- Carries liquid through the rear wall of a rack cooling unit, from an inner hose to an outer coupling. Four per unit, 2,000 a year.
- Datum: the wall's outer face. The wall has a 45 mm hole.
- A 60 mm square plate, 2.5 mm thick with a 42.2 mm hole, lies on that face and holds this part.
- Outside: a coupling with a G1 1/2 female thread, 13 mm deep, 55 mm across flats. Its far end is 119 mm from the wall.
- Inside: a reinforced rubber hose for 40 mm spigots, held by a 12 mm band clamp.
- 95 l/min of water at up to 4.1 bar; the pipework's bore is 37 mm.
- A hanging hose pulls the coupling's far end sideways with 250 N.

A tube with a thread at one end and a hose spigot at the other is a lathe job. It is turned from 316 hollow bar, which suits both water and welding.

The 42 mm middle takes the plate, which is slid on from the hose end and welded. The spigot's bead is 41.5 mm, so it passes the plate and the wall's hole.

Outside, the thread runs from 10 to 24 mm. That leaves 7.5 mm between plate and thread for the weld.

Inside, the spigot is 22 mm long. The hose butts against the 42 mm shoulder, and 17 mm of plain length holds the clamp behind a bead 1.5 mm larger, which keeps the hose from creeping off.

The 37 mm bore leaves a 2.5 mm wall in the middle. There 250 N at 116.5 mm gives 29.1 N m, and on 2,893 mm³ about 10 MPa.

The part in FreeCAD (millimetres):

```python
"""Port."""

import FreeCAD as App
import Part
from FreeCAD import Vector

G_BIG = 47.8
G_BIG_L = 14
PIPE_D, PIPE_BORE = 42, 37  # 95 l/min runs at 1.47 m/s
SPIGOT_D = 40
SPIGOT_L = 22
PORT_NECK = 4
PORT_L = 24


def turned(*profile):
    """A solid of revolution about z from (diameter, z) corners."""
    points = [Vector(d / 2, 0, z) for d, z in profile]
    face = Part.Face(Part.makePolygon(points + points[:1]))
    return face.revolve(Vector(0, 0, 0), Vector(0, 0, 1), 360)


def spigot(z, way=1):
    """Corners of a beaded spigot for 40 mm hose, from root to tip."""
    return [(SPIGOT_D + more, z + way * along) for more, along in ((0, 0), (0, 17), (1.5, 17), (1.5, 18.5), (-1, SPIGOT_L))]


result = turned(
    (PIPE_BORE, -PORT_NECK - SPIGOT_L),
    *spigot(-PORT_NECK, -1)[::-1],
    (PIPE_D, -PORT_NECK),
    (PIPE_D, PORT_L - G_BIG_L),
    (G_BIG, PORT_L - G_BIG_L),
    (G_BIG, PORT_L - 1.7),
    (G_BIG - 3.4, PORT_L),
    (PIPE_BORE, PORT_L),
)
Part.show(result)
```
